A drawer and a tray each hang between two ball-bearing slides. Each is built on a flat 5 mm ABS plate that has nothing for the slides to screw to. Design the piece that joins plate and slide, the same for all four places; that makes twelve a year.

Datum: the slide's middle screw, on its mounting face. The other screws are 128 mm either side; all are 2.9 x 9.5 mm, through 1 mm of steel. The slide's moving rail is 11 mm high. The plate's underside is 6 mm above the screw line, and its edge is flush with the mounting face. In that edge are two notches, 30.4 mm long and 10 deep, centred 95 mm either side.

Under the drawer's plate, a bin's flange begins 11 mm in from the mounting face. The drawer carries 40 N and pulls out 300 mm.

The piece is a bar on edge, cemented under the plate. ABS joins to the plate with solvent, and 10 mm sheet can be routed to the outline. Keep it off the laser, where ABS melts, catches fire and gives off hydrogen cyanide. The cutter leaves a radius in the corners at the tabs' feet; file these square, or the plate will not seat, as the notches leave only 0.2 mm at each end of a tab.

The thickness comes from two neighbours. The screws reach 8.5 mm into the bar, so 10 mm hides their tips, and the bin's flange leaves 11 mm. A height of 12 mm backs the whole 11 mm rail and puts the screw line in the middle.

With 300 mm of length, the outer screws still have 22 mm of material beyond them. Two tabs, 30 mm long and 5 high, stand in the plate's notches and finish flush with its top. They place the bar lengthwise and take the pull of the slide in shear, so the glued edge does not carry it alone. The outline is symmetrical, so one part serves left and right.

The part in FreeCAD (millimetres):

```python
"""Slide cheek. Stands on edge under the drawer's or the tray's plate, and carries a slide's moving rail.

Drawn lying on its mounting face, with the middle screw at the origin; y points up to the plate.
"""

import FreeCAD as App
import Part
from FreeCAD import Vector

PILOT = {2.9: 2.3, 3: 2.3, 3.5: 2.8, 4.2: 3.3}  # holes for screws that cut their own thread
SHEET = 5
SLAB = 10
SLIDE_HOLES = (37, 165, 293)
CHEEK_L, CHEEK_H, CHEEK_TAB, CHEEK_TAB_PITCH = 300, 12, 30, 190
SIDES = (1, -1)  # right, left

cheek = Part.makeBox(CHEEK_L, CHEEK_H, SLAB, Vector(-CHEEK_L / 2, -CHEEK_H / 2, 0))
tabs = [
    Part.makeBox(
        CHEEK_TAB,
        2 * SHEET,
        SLAB,
        Vector(s * CHEEK_TAB_PITCH / 2 - CHEEK_TAB / 2, CHEEK_H / 2 - SHEET, 0),
    )
    for s in SIDES
]
cheek = cheek.multiFuse(tabs).removeSplitter()

holes = [
    Part.makeCylinder(PILOT[2.9] / 2, SLAB, Vector(y - SLIDE_HOLES[1], 0, 0))
    for y in SLIDE_HOLES
]
cheek = cheek.cut(holes)

result = cheek
Part.show(result)
```
